In a garden swing's stand, each vertical end of the 32 mm top bar is gripped between two round 32 mm steel legs, one in front and one behind. This piece stays fixed to the leg and gives the bar a seat, so that round does not rock on round. Bar and leg run side by side for 175 mm, with their axes 33.5 mm apart. Two M8 bolts pass through legs and bar, 20 and 145 mm above the lower end of that length, and draw the pair together. Round each bolt a steel sleeve, 13 mm outside and 9 mm inside, is welded through the leg and carries the squeeze to this piece, so that the leg is not crushed. The pair passes on up to 1,300 N downward and about 150 N m of bending from sideways pushes. It lives outdoors, and with four to a swing 120,000 are needed a year.

The axes leave 1.5 mm between the two tubes, which sets the sheet's thickness. S235 steel welds readily to the leg.

The saddle is part of a cylinder of 16 mm inside radius, the bar's own, and runs the full 175 mm. That length spreads the bending along the bar. It wraps 160 degrees. Two facing saddles then leave a gap of about 5.6 mm along each side, so the bolts can pull them onto the bar. At 180 degrees their edges would meet and stop the clamping.

The blank is a plain rectangle about 47 mm wide. At this volume one press stroke pierces and blanks it, and it is then rolled. Both 9 mm holes lie on the crown, with at least 15 mm of metal to the nearest end. It is powder coated together with its leg.

CAD program (FreeCAD, mm):

```python
"""Leg saddle. Two of them close round the top bar as a socket.

The z axis is the bar's own and starts at the ground; the saddle's lower end is at z = 1080.
"""

import FreeCAD as App
import Part
from FreeCAD import Vector

TOP = (32, 2)
M8_HOLE = 9
LEG_TOP, CRADLE_T, CRADLE_WRAP = 1255, 1.5, 160  # the saddle is welded on the round leg instead of being pressed into it
BAR_END = 1080
LEG_BOLTS = (1225, 1100)

drills = [
    Part.makeCylinder(M8_HOLE / 2, TOP[0], Vector(0, 0, z), Vector(0, 1, 0))
    for z in LEG_BOLTS
]

base = Vector(0, 0, BAR_END)
axis = Vector(0, 0, 1)
length = LEG_TOP - BAR_END

saddle = Part.makeCylinder(TOP[0] / 2 + CRADLE_T, length, base, axis, CRADLE_WRAP)
saddle.rotate(Vector(0, 0, 0), axis, 90 - CRADLE_WRAP / 2)  # centred on +y
bar = Part.makeCylinder(TOP[0] / 2, length, base, axis)

result = saddle.cut(bar).cut(drills)
Part.show(result)
```
